An M10×1 stainless stop screw must stay where the fitter sets it, though a cam strikes it at every swing. Design the piece that locks it. It lives in a pocket in the block's front face, 7.5 deep. The pocket is a slot 7.3 wide that runs from the stop's axis down to a round end centred 8.5 below. In its floor, also 8.5 below the axis, is an M3 thread with a 90° countersink 6.8 across. An M3 cap screw with a nylon patch, head 3 high, does the tightening, at 0.3 N m. Nothing may stand out of the pocket, because the stop's collar can close against the face. The lock must not bruise the thread, since the stop is reset with every new job. There are two in each unit and 1,600 a year.

The screw pulls into the block, but the stop has to be squeezed from below. A cone turns one motion into the other. The lock's back carries a 90° cone, 6 mm across, centred 8.9 mm below the stop's axis: 0.4 mm lower than the countersink. As the screw draws it in, the cone tries to centre itself and pushes the lock up against the stop. With 0.3 N m to spare for it, the screw pulls with about 0.3/(0.2 × 0.003) = 500 N. The nylon patch's drag comes off the torque first, and on a new M3 screw it can eat most of 0.3 N m. So the fitter reads the drag while the screw still runs free, and tightens to 0.3 N m above it.

The upper end is a saddle of 5 mm radius and 3.3 mm thick, so the force is spread over several turns of thread. Brass is softer than the stainless stop and gives way first. The 4 mm hole leaves the M3 screw room for the sideways shift.

At 7 mm wide it slides in the pocket without turning. Its front is 4 mm above the floor, so the screw head ends 0.5 mm below the face. It is drilled as a whole blank, then milled back.

CAD program (build123d, mm):

```python
"""Stop lock. A brass saddle whose cone sits off centre in a countersink: the screw draws it in, and so wedges it against the stop's thread.
The origin is on the stop's axis, level with the pocket's floor. z points out of the pocket; y is up in the unit."""

from dataclasses import dataclass
from math import radians, tan
from build123d import *

DRILL_POINT = 140


@dataclass(frozen=True)
class Bore:
    """A drilled hole: tapped if it has a pitch; seat is a counterbore (diameter, depth), sink a 90 degree countersink."""
    d: float
    depth: float
    pitch: float = 0
    reamed: bool = False
    through: bool = False
    flat: bool = False
    seat: tuple = ()
    sink: float = 0

    @property
    def drill_d(self):
        return round(20 * (self.d - self.pitch - 0.1 * self.reamed)) / 20

    @property
    def drill_depth(self):
        return self.depth if self.through else self.depth + 1.55 * self.pitch + 0.6 * self.reamed


REAR_U = 11.4
FRONT_U = 38.2
STOP_TAP = Bore(10, FRONT_U - REAR_U, 1, through=True)
LOCK_DROP = 8.5
LOCK_W = 7
LOCK_BACK = 0.7
LOCK_FRONT = 4
LOCK_TIP = 4
LOCK_CONE_D, LOCK_CONE_H, LOCK_THROW = 6, 0.8, 0.4
LOCK_CONE_AT = (0, -LOCK_DROP - LOCK_THROW)
LOCK_CLEAR = Bore(4, LOCK_FRONT + LOCK_CONE_H, through=True)
UP = (0, 0, 1)
DOWN = (0, 0, -1)
FAR = 100


def at(points, z):
    """Places in plan, raised to a height."""
    return [(x, y, z) for x, y in points]


def facing(point, way):
    """The place of a screw whose head looks that way."""
    return Location(Plane(point, z_dir=way))


def turned(*profile):
    """A solid of revolution about z from corners (radius, height)."""
    with BuildPart(mode=Mode.PRIVATE) as body:
        with BuildSketch(Plane.XZ):
            with BuildLine():
                Polyline(*profile, close=True)
            make_face()
        revolve(axis=Axis.Z)
    return body.part


def solid_turned(profile):
    """The same, filled to the axis."""
    return turned((0, profile[0][1]), *profile, (0, profile[-1][1]))


def ring(inner_d, outer_d, z0, z1, mode=Mode.ADD):
    """Adds or cuts a ring or disc about z."""
    add(turned((inner_d / 2, z0), (outer_d / 2, z0), (outer_d / 2, z1), (inner_d / 2, z1)), mode=mode)


def prism(sketch, z0, z1, mode=Mode.ADD):
    """Adds or cuts a sketch in plan between two heights."""
    extrude(sketch.moved(Pos(0, 0, z0)), amount=z1 - z0, dir=UP, mode=mode)


def drill(bore, mouths, way):
    """Drills a hole at each mouth. Threads are plain, at the major diameter."""
    r, core = bore.d / 2, bore.drill_d / 2
    profile = [(r, 0)]
    if bore.seat:
        profile = [(bore.seat[0] / 2, 0), (bore.seat[0] / 2, bore.seat[1]), (r, bore.seat[1])]
    if bore.sink:
        cone, (seat_r, floor) = bore.sink / 2, profile[1] if bore.seat else (0, 0)
        seat = [(seat_r, cone - seat_r), (seat_r, floor), (cone - floor, floor)] if bore.seat else []
        profile = [(cone + 0.05, -0.05), *seat, (r, cone - r)]
    profile.append((r, bore.depth))
    if bore.drill_depth > bore.depth:
        profile += [(core, bore.depth), (core, bore.drill_depth)]
    point = 0 if bore.through or bore.flat else core / tan(radians(DRILL_POINT / 2))
    tool = turned((0, profile[0][1]), *profile, (0, bore.drill_depth + point))
    add([facing(mouth, way) * tool for mouth in mouths], mode=Mode.SUBTRACT)


def lock_outline(width):
    """A slot from a stop's axis down to its locking screw."""
    with BuildSketch() as outline:
        with Locations((0, -LOCK_DROP / 2)):
            SlotCenterToCenter(LOCK_DROP, width, rotation=90)
    return outline.sketch


def saddle_outline():
    with BuildSketch() as outline:
        add(lock_outline(LOCK_W))
        with Locations((0, -LOCK_TIP)):
            Rectangle(FAR, FAR, align=(Align.CENTER, Align.MIN), mode=Mode.SUBTRACT)
    return outline.sketch


r = LOCK_CONE_D / 2
cone = solid_turned([(r - LOCK_CONE_H, -LOCK_CONE_H), (r, 0), (r, LOCK_BACK)])
with BuildPart() as lock:
    prism(saddle_outline(), LOCK_BACK, LOCK_FRONT)
    ring(0, STOP_TAP.d, 0, LOCK_FRONT, Mode.SUBTRACT)
    with Locations(LOCK_CONE_AT):
        add(cone)
    drill(LOCK_CLEAR, at([LOCK_CONE_AT], LOCK_FRONT), DOWN)

result = lock.part
```
